Two of these are the side members of a fold-down belt conveyor, 400 a year, and each carries half of a 20 kg box, at worst centred over the tip roller. Measured from the hinge axis along the conveyor, end blocks butt against the part at 18 and 355 mm and lap over its outer face, each with two M4 screws 20 mm apart. A hinge arm is clamped to the same face by M5 screws at 64, 94 and 124, 10 mm above and below the middle, over a flat packer from 55 to 194. Cross members meet the inner face at 53, 186.5 and 320, 10 above the middle, each with an M5 x 25 cap screw from outside; the tip roller is at 390, and the belt runs 24 mm above and below the middle.

Everything is clamped to the outer face in pairs 20 mm apart. A 20 by 40 mm slotted profile has two slots at just that pitch, so slot nuts take the arm and end blocks and no thread is cut. It stands on edge, where it is stiffest, and its top stays 4 mm lower than the belt.

Past the last arm screw the rail is a cantilever: 98 N x 0.266 m = 26 N m. Counting only the lips at top and bottom, 22 mm² each and 19.2 mm from the middle, the stress is 26,000 x 20 / 16,300 = 32 MPa. That is low for 6063-T6.

It is sawn to 337 mm. The only machining is three bolt seats in the upper slot, 9 mm wide and sunk 6.1 mm to the slot's floor. The packer lies over the middle one and the edge of the first, so the 5 mm high heads have to disappear.

The model, in build123d:

```python
"""Flap rail, along z. The origin is its middle, 186.5 from the hinge axis; +x faces outward, +y is up, to the carrying side."""

import math
from build123d import *

RIGHT = (1, 0, 0)
UNDER = (Align.CENTER, Align.CENTER, Align.MAX)
CLEAR = {3: 3.4, 4: 4.5, 5: 5.5, 6: 6.6, 8: 9}
GRID, SLOT_W, SLOT_LIP, SLOT_ROOM, SLOT_DEPTH, SLOT_WEB, CORE_D, PROFILE_R = 20, 6.2, 1.6, 11, 6.1, 1.5, 4.2, 1.5  # 20 series, slot 6
BOLT_SEAT_D = 9
FLAP_L = 390
DRIVE_BUTT = 18
TAKE_UP_BUTT = 35
TIE_END = 35


def facing(at, way, x_dir=None):
    """A place whose z points that way."""
    return Location(Plane(origin=at, z_dir=way, x_dir=x_dir))


def rounded_chain(points, radii):
    """A closed outline whose corners have those radii (0: sharp)."""
    with BuildSketch() as outline:
        Polygon(*points, align=None)
        for point, radius in zip(points, radii):
            if radius:
                fillet(outline.vertices().sort_by_distance(Vector(point))[0], radius)
    return outline.sketch


def profile_outline(cells):
    """Corners (x, y, radius) of a slotted profile, 20 wide and that many cells long, and those of its hollow."""
    half, web = GRID / 2, SLOT_WEB / math.sqrt(2)
    slot = [(SLOT_W / 2, 0), (SLOT_W / 2, SLOT_LIP), (SLOT_ROOM / 2, SLOT_LIP), (SLOT_ROOM / 2, half - web - SLOT_ROOM / 2), (half - web - SLOT_DEPTH, SLOT_DEPTH)]
    slot = [(-u, deep) for u, deep in slot] + slot[::-1]
    centres = [GRID * (k - (cells - 1) / 2) for k in range(cells)]
    half_turn = [(half - deep, c + u, 0) for c in centres for u, deep in slot] + [(half, cells * half, PROFILE_R)]
    half_turn += [(-u, cells * half - deep, 0) for u, deep in slot] + [(-half, cells * half, PROFILE_R)]
    core, waist = half - SLOT_DEPTH - web, half - SLOT_ROOM / 2 - web
    quarter = [(half - 2, waist), (half - waist - 2 * web, waist), (core, SLOT_DEPTH)]
    hollow = quarter + [(-x, y) for x, y in quarter[::-1]]
    return half_turn + [(-x, -y, r) for x, y, r in half_turn], centres, (hollow + [(-x, -y) for x, y in hollow]) * (cells - 1)


def profile(cells):
    outline, centres, hollow = profile_outline(cells)
    with BuildSketch() as section:
        add(rounded_chain([p[:2] for p in outline], [p[2] for p in outline]))
        with Locations(*[(0, c) for c in centres]):
            Circle(CORE_D / 2, mode=Mode.SUBTRACT)
        if hollow:
            Polygon(*hollow, align=None, mode=Mode.SUBTRACT)
    return section.sketch


def bolt_seat(at, way, through):
    """A cap screw's head sinks to the floor of the slot."""
    with Locations(facing(at, way)):
        Cylinder(BOLT_SEAT_D / 2, SLOT_DEPTH, align=UNDER, mode=Mode.SUBTRACT)
        Cylinder(CLEAR[5] / 2, through, align=UNDER, mode=Mode.SUBTRACT)


def rail_length(span):
    return span - DRIVE_BUTT - TAKE_UP_BUTT


def tie_places(span):
    """Along the rail, from its middle."""
    return [k * (rail_length(span) / 2 - TIE_END) for k in (-1, 0, 1)]


span = FLAP_L

with BuildPart() as rail:
    extrude(profile(2), amount=rail_length(span) / 2, both=True)
    for z in tie_places(span):
        bolt_seat((GRID / 2, GRID / 2, z), RIGHT, GRID)

result = rail.part
```
